A spreader's upright spinner shaft stands directly over its axle. Design the piece that carries the shaft's foot and keeps it at a fixed height above the axle. Datum: the axle's centre below the shaft, x along the axle, z up.

The axle is 15.9 mm in diameter and turns at 84 rpm. A gear disc's face lies at x = +10 and a retaining washer at x = -9.1; the piece runs between them. The shaft is 10 mm in diameter, turns at 420 rpm and ends at z = 11. It has a groove 3 mm wide, 7.4 mm across its root, centred at z = 18, by which it must be kept from lifting. A pinion on the shaft starts at z = 55.

The gear pushes the pinion sideways with 158 N at z = 57. A bush guides the shaft near z = 196. Nobody will oil it, and gritty fertiliser falls on it. Quantity: 20,000 yearly.

Two steel shafts run in this piece without oil, so I make it of acetal and let the piece itself be both bearings.

A ring 24 mm across rides on the axle with a 16.1 mm bore. It reaches from x = -9 to 9.9, so gear and washer locate it with 0.1 mm on each side. A post 17 mm thick rises to z = 46, 9 mm below the pinion.

Its socket is 10.2 mm wide and 35 mm deep. The depth matters: the axle takes 158 × (196 - 57) / 196 = 112 N of the tooth force, which tries to tip the shaft in the socket. Nearly 3 mm of acetal stays between the shaft's foot and the axle.

A 2 mm pin crosses the post at z = 18, 5 mm beside the shaft's axis. It enters the groove by 1 mm and lets the shaft lift by no more than 0.5 mm.

The mould parts across the axle's bore, and a slide forms the socket.

The model, in CadQuery:

```python
"""Shaft support."""

from math import radians, tan
import cadquery as cq

DRAFT = 0.6
PLAY = 0.2
AXLE_BORE = 16.1
SHAFT_D = 10
PINION_ROOT = 9.5
GEAR_X = PINION_ROOT + 0.5  # the driving plate straddles the pinion's pitch circle
SUPPORT_D, SUPPORT_RING, SUPPORT_H, SUPPORT_BACK = 17, 24, 46, 9
SHAFT_FOOT = 11
KEEPER = (0, 5, 18)
KEEPER_D = 2


def taper(depth):
    """How far a moulded wall of that depth leans."""
    return depth * tan(radians(DRAFT))


def turned(corners):
    """A solid about X from corners (x, r)."""
    return cq.Workplane("XY").polyline(corners).close().revolve(360, (0, 0, 0), (1, 0, 0))


bore, r, nose = AXLE_BORE / 2, SUPPORT_RING / 2, GEAR_X - 0.1

ring = (
    turned([(-SUPPORT_BACK, 0), (-SUPPORT_BACK, r - 0.2), (0, r), (nose, r - 0.2), (nose, 0)])
    .faces("<X or >X")
    .edges()
    .fillet(0.5)
)
post = (
    cq.Workplane("XY")
    .circle(SUPPORT_D / 2)
    .extrude(SUPPORT_H)
    .faces(">Z")
    .edges()
    .fillet(1)
)
shaft_hole = (
    cq.Workplane("XY", origin=(0, 0, SHAFT_FOOT))
    .circle((SHAFT_D + PLAY) / 2)
    .extrude(SUPPORT_H - SHAFT_FOOT)
)
keeper_hole = (
    cq.Workplane("YZ", origin=KEEPER)
    .circle(KEEPER_D / 2)
    .extrude(SUPPORT_D, both=True)
)
axle_hole = turned([
    (-SUPPORT_BACK, 0),
    (-SUPPORT_BACK, bore + taper(SUPPORT_BACK)),
    (0, bore),
    (nose, bore + taper(nose)),
    (nose, 0),
])

result = ring.union(post).cut(shaft_hole).cut(keeper_hole).cut(axle_hole)
```
